The simulator cabin bolts to our motion platform at three corners, and this part is the face it lands on. We need 120 a year.

Datum: the middle of the part's inner edge, x outward, y sideways.

- The cabin's plate brings six M16 screws at x 35 and 115, y 0 and ±170, and a 16 mm dowel at x 75, y 0.
- Below it stands a welded steel corner. Two side plates, with outer faces at y ±220, meet the underside. So does a sloping plate between them, from x 158 to 195. A rear plate stands against the inner edge.

The two legs under a corner can push or pull with 41 kN together, and once, in a runaway, with about 104 kN. Their joints' centres lie at x 240, 42 mm beyond the part's outer edge. All three faces must lie in one plane after the frame is welded. Indoors, painted surroundings.

The part is welded into a steel corner and carries threads, so it is S355 plate, laser-cut. It starts over thickness. Welding pulls the frame out of true, so facing, drilling, tapping and reaming wait until the whole frame is stress-relieved. Then one cut brings all three faces into one plane.

- **Outline:** 440 mm wide, flush with the side plates, and 198 mm long, which covers the sloping plate's seam and leaves a 3 mm ledge.
- **Thickness:** 20 mm after facing. That gives each M16 thread 1.25 diameters. At 104 kN the six screws would see about 17 kN each if they shared it evenly, but they can't: the legs pull 165 mm outside the screws' middle. With a pull straight down, the part rocking about its inner edge and no help from the rest of the frame, the three outer screws see 104 × 240 / (3 × 115 + 3 × 35² / 115), about 66 kN each. A class 8.8 M16 has a proof load of 91 kN, so the cabin's screws must be at least class 8.8 and fully tightened.
- **Holes:** the threads go right through. The dowel hole is reamed, with a small chamfer to lead the dowel in.

CAD program (FreeCAD, mm):

```python
"""Payload pad."""

import FreeCAD as App
import Part
from FreeCAD import Vector

DOWN = Vector(0, 0, -1)

CORNER_W = 440
PAD_T = 20
PAD_L = 198
# at, along, d, depth, sink
PAD_HOLES = [*((Vector(x, y, PAD_T), DOWN, 16, PAD_T, 0) for x in (35, 115) for y in (-170, 0, 170)),
             (Vector(75, 0, PAD_T), DOWN, 16, PAD_T, 17)]  # for the payload's bolts and dowel


def drill(part, holes):
    """Cuts the holes into the part that is being built."""
    for at, along, d, depth, sink in holes:
        part = part.cut(Part.makeCylinder(d / 2, depth, at, along))
        if sink:
            part = part.cut(Part.makeCone(sink / 2, 0, sink / 2, at, along))
    return part


pad = Part.makeBox(PAD_L, CORNER_W, PAD_T, Vector(0, -CORNER_W / 2, 0))
corners = [e for e in pad.Edges
           if abs(e.CenterOfMass.x - PAD_L) < 1e-6 and abs(e.BoundBox.ZLength - PAD_T) < 1e-3]
pad = pad.makeFillet(3, corners)
pad = drill(pad, PAD_HOLES)

result = pad
Part.show(result)
```
